A toy robot's rigid hand needs a thumb. It is held under the palm by two split pins, one at the palm's centre and one 6 mm toward the body, with 3.88 mm shanks that reach 6 mm down; the two fingers opposite have their gripping faces 9 mm out from the centre pin and hang 24 mm below the palm, and the thumb should be shorter and leave about 18 mm between them for objects of up to 50 g. It gets knocked when the robot falls, should accept other pieces of the 6 mm building set, and is needed 60,000 times a year.

An angle in the set's own 6 mm square section does this in one piece. The upper leg has two holes for the palm's pins, and two pins keep the thumb from turning. The corner lies 12 mm from the centre pin, so the hanging leg's inner face is 9 mm from it and the grip opens 18 mm.

The thumb ends 18 mm below the palm, 6 mm short of the fingers. Two more holes in the hanging leg, crossing the first pair, take other pieces of the set. All holes are 4 mm, with 5 mm recesses for the pins' collars and barbs.

Held objects weigh half a newton, so knocks decide: ABS, injection moulded, with a 1.5 mm radius on the outer corner, round leg ends and edges rounded by 0.4 mm. If the inner corner were sharp, a knock that bends the thumb away from the fingers could easily start a crack there. It therefore has a 0.4 mm radius; the holes' recesses begin 0.5 mm from the corner and stay clear of it.

The model, in CadQuery:

```python
"""Short L-beam."""

import cadquery as cq

GRID = 6
HALF = GRID / 2
HOLE_D, STEP_D, STEP_H = 4, 5, 0.8
SHORT_L_BEAM = (2, 2)
EDGE_R = 0.4
X = cq.Vector(1, 0, 0)
Z = cq.Vector(0, 0, 1)


def pin_hole(length=GRID):
    """A stepped pin hole from z = 0 down."""
    return (
        cq.Workplane("XY")
        .circle(HOLE_D / 2)
        .extrude(-length)
        .pushPoints([(0, 0, 0), (0, 0, -length)])
        .cylinder(2 * STEP_H, STEP_D / 2)
    )


def outer_edges(bar):
    return bar.edges().filter(lambda edge: edge.geomType() == "CIRCLE" or edge.Length() > GRID + 1)


def l_beam(down, along):
    """The legs' centre lines cross at the origin; one leg hangs toward -z with its holes along x, the other runs toward +x with its holes along z.
    For the thumb, the palm is z = HALF, its centre pin is at x = 2 * GRID, and the robot's body lies toward -x."""
    bar = (
        cq.Workplane("XZ", origin=(0, HALF, 0))
        .polyline([(-HALF, HALF), (-HALF, -GRID * down), (HALF, -GRID * down), (HALF, -HALF), (GRID * along, -HALF), (GRID * along, HALF)])
        .close()
        .extrude(GRID)
        .edges(cq.selectors.NearestToPointSelector((-HALF, 0, HALF)))
        .fillet(1.5)
        .edges(cq.selectors.NearestToPointSelector((HALF, 0, -HALF)))
        .fillet(EDGE_R)  # no sharp notch for a knock to crack; ends short of the holes' recesses
    )
    for plane in (cq.Plane((0, 0, -GRID * down), Z, X), cq.Plane((GRID * along, 0, 0), -X, Z)):
        bar = bar.union(cq.Workplane(plane).cylinder(GRID, HALF))
    bar = outer_edges(bar).fillet(EDGE_R)

    hole = pin_hole()
    side_hole = hole.rotate((0, 0, 0), (0, 1, 0), -90)
    for k in range(down):
        bar = bar.cut(side_hole.translate((-HALF, 0, -GRID * (k + 1))))
    for k in range(along):
        bar = bar.cut(hole.translate((GRID * (k + 1), 0, HALF)))
    return bar


result = l_beam(*SHORT_L_BEAM)
```
